This part carries the left half of a robot's chest screen from its column. Datum: the column's centre line and the lower of two M6 bolts in its left flank, which is 20 mm left of centre. Positions are (ahead, up) in mm.

- Bolts: (0, 0) and (0, 44).
- Screen mount: a face through (213, 20), leaning back 13°. Two M4 screws sit 50 mm left of centre, 50 mm above and below that point along the face.
- Two stiffening channels lie against the part's inner side. M4 screws: (170, 62), (103, 56), (35, 51) and (170, −25), (103, −17), (35, −8).
- Cables cross at (153, 19) through a grommet for a 50 mm hole.

The screen weighs 4.6 kg, centred 250 mm ahead; guests push its lower edge, 290 mm below the bolts, with 35 N. This side takes half. 600 a year.

Half the screen's weight and half the push bend the part by about 11 N·m at the column. An upright plate is strong that way: 2 mm of steel, 76 mm high at the bolts, sees only about 7 MPa with their holes taken off. It is weak sideways, which is what the two channels are for.

So the part is one flat plate of S235 with a single bend, laser-cut and zinc plated. It lies on the column's flank and widens forward to 120 mm, to reach both mount screws with 10 mm to spare above and below. There a flange turns 90° outward and ends 58 mm left of centre, 8 mm beyond the screws. The front edge is cut at 13°, so the flange comes out at the screen's angle with no second bend.

Holes are 6.6 mm for M6 and 4.5 mm for M4. The 50 mm cable hole sits where the plate is about 107 mm high and leaves more than 25 mm above and below. A further 36 mm opening lies behind it.

The model, in CadQuery:

```python
"""Left screen cheek, drawn where it sits in the robot: the origin is on the floor at the robot's centre, X points to its left, Y to its back and Z up.
The brief's datum, the lower bolt on the column's centre line, lies at Y = 58, Z = 966."""

import math
import cadquery as cq

WALL = 2.5  # wall of the mouldings
SCREEN_Y, SCREEN_Z, SCREEN_TILT = -212, 958, 13
GLASS_T = 2
PANEL_T = 11
GASKET_FITTED = 2
PANEL_AT = -GLASS_T - WALL - GASKET_FITTED
PLATE_AT = PANEL_AT - PANEL_T - GASKET_FITTED
SPINE_H = 18
VESA = 100
VESA_V = 40
VESA_L = 12
CLEAR = {3: 3.4, 4: 4.5, 5: 5.5, 6: 6.6, 8: 9}  # clearance holes
THIN = 1.5
SHEET = 2
WAY_D = 50
COLUMN = 40
COLUMN_Y = 58
COLUMN_BACK = COLUMN_Y + COLUMN / 2
CHEEK_BOLTS = (966, 1010)
CHEEK_H, CHEEK_NOSE, CHEEK_EDGE, CHEEK_WAY, CHEEK_EYE, CHEEK_EYE_D = 120, 10, 14, (-95, 985), (-25, 985), 36
FLANGE_L, FLANGE_CORNER = 34, 6
WEB_L = 156
WEB_GAP = 4
WEB_HOLES = [(y, -12) for y in (-68, 0, 68)]

TILT = math.radians(SCREEN_TILT)
SCREEN = cq.Plane((0, SCREEN_Y, SCREEN_Z), (1, 0, 0), (0, -math.cos(TILT), math.sin(TILT)))  # z = 0 is the face of the glass

COVER_AT = PLATE_AT - THIN  # where the screen's spine and back cover lie on its plate
CROWN_AT = COVER_AT - SPINE_H + THIN  # inside of the spine's crown
VESA_SEAT = cq.Plane(SCREEN.toWorldCoords((0, VESA_V, CROWN_AT - VESA_L)), SCREEN.xDir, SCREEN.zDir)
CHEEK_BEND = cq.Plane(VESA_SEAT.toWorldCoords((0, 0, -2 * SHEET)), SCREEN.xDir, SCREEN.zDir)


def cheek_edge(up):
    """Ends of a cheek's upper (1) or lower (-1) edge, from the nose behind the flange to the column."""
    nose = CHEEK_BEND.toWorldCoords((0, up * CHEEK_H / 2, -CHEEK_NOSE))
    return [nose, cq.Vector(0, COLUMN_BACK, CHEEK_BOLTS[up > 0] + up * CHEEK_EDGE)]


def web_at(up):
    """A web lies flush with the cheeks' edges, and ends just ahead of the column."""
    nose, heel = cheek_edge(up)
    along = (heel - nose).normalized()
    return cq.Plane(heel - along * (COLUMN + WEB_GAP + WEB_L / 2), (1, 0, 0), cq.Vector(up, 0, 0).cross(along))


WEBS = [web_at(1), web_at(-1)]
WEB_SCREWS = [web.toWorldCoords((0, y, z)).toTuple()[1:] for web in WEBS for y, z in WEB_HOLES]

# The cheek reaches from the column's flank to the screen mount, where its flange takes two M4 screws.
side = (
    cq.Workplane("YZ", origin=(COLUMN / 2, 0, 0))
    .polyline([corner.toTuple()[1:] for corner in cheek_edge(-1) + cheek_edge(1)[::-1]])
    .close()
    .extrude(SHEET)
)

# Nose, bend and flange in one section, bent at a radius of one thickness
flange = (
    cq.Workplane(cq.Plane(CHEEK_BEND.toWorldCoords((0, CHEEK_H / 2, 0)), (1, 0, 0), CHEEK_BEND.yDir * -1))
    .moveTo(COLUMN / 2, -CHEEK_NOSE)
    .lineTo(COLUMN / 2, 0)
    .tangentArcPoint((2 * SHEET, 2 * SHEET))
    .line(FLANGE_L, 0)
    .line(0, -SHEET)
    .line(-FLANGE_L, 0)
    .tangentArcPoint((-SHEET, -SHEET))
    .line(0, -CHEEK_NOSE)
    .close()
    .extrude(CHEEK_H)
    .faces(">X")
    .edges(cq.selectors.ParallelDirSelector(CHEEK_BEND.zDir))
    .fillet(FLANGE_CORNER)
)

vesa_holes = (
    cq.Workplane(VESA_SEAT)
    .workplane(offset=1)
    .pushPoints([(VESA / 2, -VESA / 2), (VESA / 2, VESA / 2)])
    .circle(CLEAR[4] / 2)
    .extrude(-SHEET - 2)
)

plate = side.union(flange).cut(vesa_holes)
for d, points in (
    (CLEAR[6], [(COLUMN_Y, z) for z in CHEEK_BOLTS]),
    (CLEAR[4], WEB_SCREWS),
    (WAY_D, [CHEEK_WAY]),
    (CHEEK_EYE_D, [CHEEK_EYE]),
):
    plate = plate.cut(cq.Workplane("YZ").pushPoints(points).circle(d / 2).extrude(50))

result = plate
```
